Needed: the motor shaft for a robot's shoulder actuator, 240 a year. Measure from the rear face of the front bearing, rearward positive.

- Bearings: two 15 × 24 × 5 mm, at -5 to 0 and 18 to 23. Each is pressed on from its own end.
- Motor magnets: a ring of 17.5 mm bore, from 2 to 14, bonded on.
- Reducer's wave generator: from -15 to -9. Encoder hub: from 26.5 to 29. Both have a 14.54 mm bore with a flat 6.57 mm from the centre, are bonded on, and must turn with the shaft.
- A fixed-length tube of 10 mm outside diameter runs through the middle with the arm's cable in it. It turns with the joint, not with the motor, and must not touch.

Peak torque is 0.33 N m at about 1,500 rpm. The unit is closed and dry.

Torque is tiny; the diameters are set by the cable tube inside and the bearings outside. I turn the shaft from C45 steel, which expands with the bearing rings, so their press fit holds when the motor warms up.

An 11 mm bore clears the tube by 0.5 mm all round. The middle, 17.46 mm across and 18 long, carries the magnet ring, and its two ends are the shoulders that the bearings seat against. The 15 mm journals are ground to k5, and drawn at their nominal size.

Beyond them both ends drop to 14.5 mm, so each bearing slides on freely and is pressed only over the last 7.5 mm at the front and 6.5 mm at the rear. A milled flat, 0.7 deep, on each end drives the wave generator and the encoder. The thinnest wall, under those flats, is 1.05 mm, which is ample for 0.33 N m. Overall length is 44 mm.

CAD program (FreeCAD, mm):

```python
"""Arm rotor shaft. z points to the front; the brief's datum, the rear face of the front bearing, lies at z = -26."""

import FreeCAD as App
import Part
from FreeCAD import Vector

SLIP = 0.04


def block(xs, ys, zs):
    return Part.makeBox(*(abs(b - a) for a, b in (xs, ys, zs)), Vector(min(xs), min(ys), min(zs)))


def turned(profile):
    """Revolves points (radius, z) about z; a third number chamfers that corner."""
    points = []
    for k, (r, z, *edge) in enumerate(profile):
        here = Vector(r, 0, z)
        if edge:
            for p in (profile[k - 1], profile[(k + 1) % len(profile)]):
                points.append(here + (Vector(p[0], 0, p[1]) - here).normalize() * edge[0])
        else:
            points.append(here)
    section = Part.Face(Part.makePolygon(points + points[:1]))
    revolved = section.revolve(Vector(0, 0, 0), Vector(0, 0, 1), 360)
    return Part.makeSolid(revolved.Shells[0])


BEARINGS = {"6805": (25, 37, 7, 28.8), "6803": (17, 26, 5, 19.9), "6802": (15, 24, 5, 17.9), "6801": (12, 21, 5, 14.9)}  # bore, outside, width, inner ring

ring = 20
stator_length = 15
rotor_bore = 17.5
bearing = "6802"
shaft_bore = 11
flat = 0.7
brake = 0

journal, _, width, _ = BEARINGS[bearing]
wall = ring + 1 + width
stator = wall + 2
end = stator + stator_length + 3
cap = end + width + 1
encoder = cap + brake
stub = journal - 0.5


def shaft_flats():
    """Flats that drive the wave generator and the encoder hub."""
    return [(2.5 - ring, -ring / 2 - 1), (0.5 - cap, -encoder - 3)]


front, back, rear_journal = -ring / 2 - 1, -encoder - 3, 2 - end
part = turned([
    (shaft_bore / 2, front),
    (stub / 2, front, 0.3),
    (stub / 2, 2.5 - ring),
    (journal / 2, 1.5 - ring),
    (journal / 2, -wall),
    (rotor_bore / 2 - SLIP / 2, -wall, 0.2),
    (rotor_bore / 2 - SLIP / 2, rear_journal, 0.2),
    (journal / 2, rear_journal),
    (journal / 2, 1.5 - cap),
    (stub / 2, 0.5 - cap),
    (stub / 2, back, 0.3),
    (shaft_bore / 2, back),
])
for zs in shaft_flats():
    part = part.cut(block((stub / 2 - flat, stub), (-stub, stub), zs))

result = part
Part.show(result)
```
